A powered wheelchair's drive wheels run on solid-filled 3.00-8 tyres that can't be stretched over a flange, so a separate inner ring clamps each tyre against the part wanted here, four a year. Measured from the hub's mounting face, the tyre's middle lies 8 mm inboard, its 203 mm bead seat ends at a 228 mm flange 19 mm outboard, and the ring meets this part 28 mm inboard, with a 179.9 mm spigot 3 mm long and five M5 screws on a 191 mm circle. The hub has a 76 mm face, a 36 mm spigot and five M8 threads on a 58 mm circle, and its axle nut stands 23 mm outboard on the axis; the wheel bears 2.1 kN over bumps, 0.6 kN sideways at the 356 mm tread, and 60 Nm.

The bead seat, the ring's register and the hub bore must run true to each other, which makes this a turned part. At four a year it comes from 6061 billet, and a mill then opens the windows between the spokes.

The barrel is 11.5 mm thick, enough for M5 threads 10 mm deep in its inboard end. Its 180 mm bore centres the ring.

Five spokes, about 36 mm wide and 19 mm thick, run between the five hub bolts' centre and the barrel. If one spoke took everything, 0.6 kN at 121 mm and 2.1 kN at 17.5 mm off its middle would make 109 Nm, or roughly 60 MPa. The windows stop at a radius of about 55 mm, well outside the hub's face, and their outer edges are rounded by 6 mm.

The centre is dished to 12 mm, so the M8 heads lie below the spokes' face. The 36 mm bore goes right through and leaves the axle nut within reach.

The model, in FreeCAD:

```python
"""Rim. z runs outboard along the axle, and the hub's mounting face lies at z = 163."""

import math
import FreeCAD as App
import Part
from FreeCAD import Vector

TRIPOD = 6.35  # 1/4-20, ISO 1222
PITCH = {3: 0.5, 4: 0.7, 5: 0.8, 6: 1, TRIPOD: 1.27, 7: 0.75, 8: 1.25, 10: 1.5, 12: 1.75, 16: 1.5, 22: 1}
CLEAR = {3: 3.4, 4: 4.5, 5: 5.5, 6: 6.6, 8: 9}
LEAD_IN = 0.5


def polar(r, angle, centre=(0, 0)):
    return (centre[0] + r * math.cos(math.radians(angle)), centre[1] + r * math.sin(math.radians(angle)))


def ring_of(r, count, start=0):
    return [polar(r, start + 360 * k / count) for k in range(count)]


WHEEL_Z = 155
BEAD_D, BEAD_W, RIM_D, RIM_LIP = 203, 54, 228, 5  # 8 inch rim of a 3.00-8 tyre
RIM_SPLIT = 135
RIM_OUT = WHEEL_Z + BEAD_W // 2 + RIM_LIP
SPOKES, SPOKE_FACE, SPOKE_BACK, DISH_FLOOR, DISH_D = 5, 182, 163, 175, 82
BARREL_D, WELL_D, WINDOW_R, WINDOW_ROOT, WINDOW_HALF, WINDOW_ROUND = 180, 194, 89, 55, 27, 6
HUB_PILOT = 36
RIM_BOLTS, RING_SCREWS, RING_TAP = ring_of(29, SPOKES), ring_of(95.5, SPOKES), 10
Z = Vector(0, 0, 1)


def half_section(*points):
    """The face that a round piece is revolved from: (diameter, z)."""
    corners = [Vector(d / 2, 0, z) for d, z in points]
    return Part.Face(Part.makePolygon(corners + corners[:1]))


def sink(diameter, depth, point, direction):
    """A flat-bottomed hole from a point along a direction."""
    return Part.makeCylinder(diameter / 2, depth, point, direction)


def tapped(thread, depth, point, direction):
    """A blind tapped hole from a point along a direction, drilled three pitches deeper."""
    drill = sink(thread - PITCH[thread], depth + 3 * PITCH[thread], point, direction)
    return sink(thread, depth, point, direction).fuse(drill)


def radius_of(edge):
    """How far an edge's first vertex lies from the axle."""
    return math.hypot(edge.Vertexes[0].X, edge.Vertexes[0].Y)


RIM_OUTSIDE = ((BEAD_D - 2, RIM_SPLIT), (BEAD_D, RIM_SPLIT + 1), (BEAD_D, RIM_OUT - RIM_LIP), (RIM_D, RIM_OUT - RIM_LIP), (RIM_D, RIM_OUT))
RIM_FACE = ((WELL_D + 12, RIM_OUT), (WELL_D, SPOKE_FACE), (DISH_D + 6, SPOKE_FACE), (DISH_D - 4, DISH_FLOOR), (HUB_PILOT, DISH_FLOOR))


def rim_window(turn):
    """One of the five U-shaped windows between the spokes."""
    height = RIM_OUT - SPOKE_BACK
    corners = [Vector(*p, SPOKE_BACK) for p in (
        polar(WINDOW_R + 20, turn - WINDOW_HALF), polar(WINDOW_R + 20, turn + WINDOW_HALF),
        polar(WINDOW_ROOT + 2, turn + 16), polar(WINDOW_ROOT + 2, turn - 16))]
    window = Part.Face(Part.makePolygon(corners + corners[:1])).extrude(Z * height)
    window = window.common(Part.makeCylinder(WINDOW_R, height, Vector(0, 0, SPOKE_BACK)))
    for r, rounding in ((WINDOW_ROOT + 2, 14), (WINDOW_R, 7)):
        upright = [e for e in window.Edges
                   if abs(e.Vertexes[0].Z - e.Vertexes[-1].Z) > 1 and abs(radius_of(e) - r) < 0.01]
        window = window.makeFillet(rounding, upright)
    return window


WINDOW_TURNS = [360 * (k + 0.5) / SPOKES for k in range(SPOKES)]

rim = half_section(*RIM_OUTSIDE, *RIM_FACE, (HUB_PILOT, SPOKE_BACK + LEAD_IN), (HUB_PILOT + 2 * LEAD_IN, SPOKE_BACK), (BARREL_D, SPOKE_BACK), (BARREL_D, RIM_SPLIT)).revolve(Vector(0, 0, 0), Z, 360)
rim = rim.makeFillet(3, [e for e in rim.Edges
                         if abs(e.CenterOfMass.z - RIM_OUT) < 0.01 and abs(radius_of(e) - RIM_D / 2) < 0.01])

for turn in WINDOW_TURNS:
    rim = rim.cut(rim_window(turn))
rim = rim.makeFillet(WINDOW_ROUND, [e for e in rim.Edges
                                    if all(abs(v.Z - SPOKE_FACE) < 0.01 for v in e.Vertexes)
                                    and DISH_D / 2 + 4 < radius_of(e) < WINDOW_R + 1])

for p in RIM_BOLTS:
    rim = rim.cut(sink(CLEAR[8], DISH_FLOOR - SPOKE_BACK, Vector(*p, DISH_FLOOR), -Z))
for p in RING_SCREWS:
    rim = rim.cut(tapped(5, RING_TAP, Vector(*p, RIM_SPLIT), Z))

result = rim
Part.show(result)
```
